In a vacuum actuator a screw's nut runs inside a column, and the slide that it drives runs outside. This part joins the two through a slot. Distances are from the screw's axis.

- Nut: flat pad 12.5 mm out, 8 mm wide and 31 mm long, with square ends and four M4 threads in line, 8 mm apart.
- Slide, of 7075 aluminium: pocket floor 22.5 mm out, 41 mm long, 21 mm wide and 2.5 mm deep. The M4 screws, of 12.9 strength, come through from outside it.
- The gap between pad and floor differs a little in each actuator, yet the nut must not be pulled off the axis.
- Column slot: 16 mm wide, corner radius 3.2 mm. At the end of travel the part's upper end, 20.5 mm above the nut's middle, is the hard stop.
- Force along the screw: 2.95 kN either way, rarely 10.5 kN.
- 60 a year.

Two things matter: thrust must pass without slip, and the thickness must suit each actuator. I mill a block of 17-4 PH stainless, aged to H1025, 14 x 40.97 x 12.8 mm, and grind its back last to the measured gap. The nominal gap of 10 mm takes 12.5 mm; a wider one needs more, so the back is milled 0.3 mm proud, with its chamfer as much deeper.

Its underside has a recess 31.03 mm long and 2.5 mm deep that drops over the nut's pad, and its outer end fills the length of the slide's pocket. The lips bear on about 20 mm² of the nut's end: 2950 / 20 = 150 MPa. The rare 10.5 kN presses there with 525 MPa if the lips take it alone, and the softer 303 yields at about 240. The clamping friction of the four screws wouldn't save it: at 6.5 kN a screw and a friction coefficient of 0.15 it holds only 4 x 6.5 x 0.15 = 3.9 kN, and the other 6.6 kN still press with 330 MPa. Hence the 17-4 PH, which yields at 1000 MPa and bears the 525 without help. The friction is still needed at the end of the slide's pocket, where a like area bears on aluminium that yields at about 500 MPa. If the gap is so wide that the back stays unground, its chamfer of 0.7 mm leaves 9.6 x 1.8 = 17 mm² there: 6600 / 17 = 390 MPa. That the friction does take its share needs a test.

The width leaves 1 mm each side in the slot. Corners of 2.2 mm follow the slot's own 3.2 mm radii at that distance, so the end lands flat at the stop.

CAD program (CadQuery, mm):

```python
"""Nut carrier. Keyed to roller nut and slide, and clamped between them. Ground to the measured gap, so that the nut lies on the screw's axis.
Of 17-4 PH, aged to H1025, and drawn as milled, before its back is ground.
The origin is the middle of the back once ground to the nominal gap, 22.5 mm from the screw's axis; y runs up along the screw, z away from it."""

import cadquery as cq

STROKE, OVERRUN = 100, 2  # hard stops lie OVERRUN past each end
FIT = 0.03
LEAD_IN = 0.4
METRIC = {
    2: (0.4, 2.4, 4.4, 3.8, 1.5),
    2.5: (0.45, 2.9, 6, 4.5, 2),
    3: (0.5, 3.4, 6, 5.5, 2.5),
    4: (0.7, 4.5, 8, 7, 3),
    5: (0.8, 5.5, 9, 8.5, 4),
    6: (1, 6.6, 11, 10, 5),
    8: (1.25, 9, 15, 13, 6),
}
SLOT_W = 16
SLOT_Z = (53.5, 212.5)
SLOT_R = 3.2
NUT_Z = 74.5
NUT_L = 31
NUT_PAD_X = 12.5
CARRIER_W, CARRIER_KEY, CARRIER_SCREWS, CARRIER_PITCH = 14, 2.5, 4, 8
CARRIER_SPARE = 0.3  # left on the back, to be ground to the measured gap
SLIDE_IN = 20
KEY_Z = NUT_Z + NUT_L / 2  # middle of roller nut and nut carrier
KEY_L = 2 * (SLOT_Z[1] - STROKE - OVERRUN - KEY_Z)  # the carrier's top is the outer hard stop
CARRIER_BACK = SLIDE_IN + CARRIER_KEY

nut_slot = (
    cq.Workplane("XY", origin=(0, 0, NUT_PAD_X - CARRIER_BACK))
    .rect(2 * CARRIER_W, NUT_L + FIT)
    .extrude(-CARRIER_KEY)
)

result = (
    cq.Workplane("XY", origin=(0, 0, CARRIER_SPARE))
    .rect(CARRIER_W, KEY_L - FIT)
    .extrude(NUT_PAD_X - CARRIER_KEY - CARRIER_BACK - CARRIER_SPARE)
    .edges("|Z")
    .fillet((CARRIER_W - SLOT_W) / 2 + SLOT_R)
    .faces(">Z")
    .edges()
    .chamfer(LEAD_IN + CARRIER_SPARE)  # LEAD_IN is left at the nominal gap
    .cut(nut_slot)
    .faces(">Z")
    .workplane(origin=(0, 0, 0))
    .rarray(1, CARRIER_PITCH, 1, CARRIER_SCREWS)
    .hole(METRIC[4][1])
)
```
